The steered wheel of a 950 kg vehicle turns through ±135° under a slewing bearing, and needs a toothed ring between bearing and wheel gearbox. Above it lies the bearing's inner ring: bore 115 mm, twelve holes on a 139 mm circle, with the fixed outer ring beginning at 177 mm diameter. Below, 28 mm from that face, is the gearbox with a spigot of 100 x 6 mm and twelve M8 threads on the same circle. The wheel's servo, 80 mm across its corners, stands on this spigot and rises through ring and bearing. The drive pinion has 20 teeth of module 2.5, 24 mm long, on an axis 150 mm away, and the ratio must be 5:1. Steering torque is 100 N m, 200 at peak; the joint also carries about 3 kN of wheel load, 85 mm off the axis. We make 120 a year.

Ratio and pinion fix 100 teeth of module 2.5: a pitch diameter of 250 mm, which gives the centre distance of 150. I turn the ring from heat-treated 42CrMo4 and hob it afterwards, so no hardening distorts the teeth.

At the peak the tooth force is 200 / 0.125 = 1,600 N. On a face of 22 mm this bends the tooth with 1,600 / (22 x 2.5 x 0.446) = 65 MPa, which leaves ample reserve.

The teeth stop 6 mm short of the bearing. Only a hub of 164 mm diameter rises to the full 28 mm, so it touches the inner ring and clears the fixed one. A 5 mm pilot enters the bearing's bore, and a 100.06 mm bore takes the gearbox's spigot; both centre the stack. Twelve 9 mm holes let long M8 screws clamp bearing, gear and gearbox together.

The model, in FreeCAD:

```python
"""Steering gear. z = 0 is the gearbox's face; the bearing's face lies above it, at z = 28."""

import math
import FreeCAD as App
import Part
from FreeCAD import Vector

CLEAR = {3: 3.4, 4: 4.5, 5: 5.5, 6: 6.6, 8: 9, 10: 11, 12: 13.5, 16: 17.5}
BACKLASH = 0.15
RING = {"Steering": (115, 240, 28, 12, 139, 217, 8), "Roll": (210, 380, 40, 16, 240, 350, 12), "Swivel": (115, 240, 28, 6, 139, 217, 8)}
DECK_Z = 344
STEER_MODULE = 2.5
STEER_TEETH = 100
STEER_GEAR_Z = 290
STEER_SEAT = 2


def polar(r, angle):
    return Vector(r * math.cos(math.radians(angle)), r * math.sin(math.radians(angle)), 0)


def circle_of(d, count):
    return [polar(d / 2, 360 * k / count) for k in range(count)]


def turned(profile):
    """Revolves corners (r, z) about z."""
    points = [Vector(r, 0, z) for r, z in profile]
    face = Part.Face(Part.makePolygon(points + points[:1]))
    return face.revolve(Vector(0, 0, 0), Vector(0, 0, 1), 360)


def gear_outline(module, teeth):
    """Involute teeth of 20 degrees, the first on +x."""
    pitch = module * teeth / 2
    base, root, tip = pitch * math.cos(math.radians(20)), pitch - 1.25 * module, pitch + module
    roll = lambda r: math.degrees(math.tan(math.acos(base / r)) - math.acos(base / r))
    half = lambda r: 90 / teeth - math.degrees(BACKLASH / 2 / pitch) + roll(pitch) - roll(r)
    radii = [root + (tip - root) * k for k in (0, 0.45, 1)]
    edges = []
    for a in (360 * k / teeth for k in range(teeth)):
        for points in (
            [polar(r, a - half(r)) for r in radii],
            [polar(tip, a + s * half(tip)) for s in (-1, 0, 1)],
            [polar(r, a + half(r)) for r in reversed(radii)],
            [polar(root, a + b) for b in (half(root), 180 / teeth, 360 / teeth - half(root))],
        ):
            edges.append(Part.Arc(*points).toShape())
    return Part.Face(Part.Wire(edges))


STEER_GEAR_HIGH = DECK_Z + STEER_SEAT - RING["Steering"][2] - STEER_GEAR_Z

top, pilot = STEER_GEAR_HIGH, RING["Steering"][0] / 2 - 0.02
_, _, _, count, bolts, _, bolt = RING["Steering"]

teeth = gear_outline(STEER_MODULE, STEER_TEETH).extrude(Vector(0, 0, 22))
hub = turned([(0, 22), (82, 22), (82, top), (pilot, top), (pilot, top + 4), (pilot - 1, top + 5), (0, top + 5)])
bore = turned([(0, 0), (51, 0), (50.03, 2.5), (50.03, top + 5), (0, top + 5)])
holes = [Part.makeCylinder(CLEAR[bolt] / 2, STEER_GEAR_HIGH, p) for p in circle_of(bolts, count)]

part = teeth.fuse(hub).removeSplitter()
result = part.cut([bore] + holes).removeSplitter()
Part.show(result)
```
